Four fingers of a gripper move outward and hold a plastic fruit tray by holes in its corner posts. This part enters the hole and carries the tray.

- The hole is 20 mm in diameter, through a post 12 mm thick.
- The tray may stand 3 mm out of place; the part must find the hole and pull the tray true.
- The finger is a 6.35 mm steel plate with a 5.5 mm hole behind the part's centre. It presses flat on the post with 100 to 140 N.
- When the finger draws back, its face stops 23.6 mm from the post. The part must then be clear of it.
- A filled tray weighs 6 kg. Count on two pins carrying it at three times its weight, 90 N each.
- It touches food trays, and is washed.

Yearly need: 1,200.

The tray's error sets the nose. A tip of 10 mm in a 20 mm hole may be 5 mm off centre and still enter, against the 3 mm asked. From there a 6 mm long cone leads up to the full 18 mm, which leaves 2 mm of play in the hole.

The full diameter is 12 mm long, as much as the post is thick, so the tray hangs on a cylinder and can't slide down the cone. With the cone, the pin is 18 mm long. The finger draws back 23.6 mm, so the tip clears the post by 5.6 mm.

An M5 thread, 10 mm deep, in the flat back takes a screw through the finger's hole. Nothing then stands out in front to mark the tray. At 90 N strength is no question.

Stainless 304 stands washing next to food without a coating that could wear off. The pin is round throughout, so it is turned from bar.

The part in CadQuery (millimetres):

```python
"""Jaw pin."""

import cadquery as cq

PITCH = 0.8
LEAD = 0.5  # lead-in chamfer of seats and shaft ends
JAW_PIN = (18, 18)
JAW_CONE = (10, 6)
JAW_PIN_TAP = (5, 10)

radius, height = JAW_PIN[0] / 2, JAW_PIN[1]
pin = (
    cq.Workplane("XZ")
    .polyline([
        (0, 0),
        (radius - LEAD, 0),
        (radius, LEAD),
        (radius, height - JAW_CONE[1]),
        (JAW_CONE[0] / 2, height),
        (0, height),
    ])
    .close()
    .revolve(360, (0, 0, 0), (0, 1, 0))
)

# The drill that goes before a tap, and how much deeper it goes.
d, depth = JAW_PIN_TAP
core = round(d - PITCH + 0.01, 1)
beyond = 2 * PITCH

tapped_hole = (
    cq.Workplane("XZ")
    .polyline([
        (0, 0),
        (d / 2, 0),
        (d / 2, depth),
        (core / 2, depth),
        (core / 2, depth + beyond),
        (0, depth + beyond + 0.18 * core),
    ])
    .close()
    .revolve(360, (0, 0, 0), (0, 1, 0))
)

result = pin.cut(tapped_hole)
```
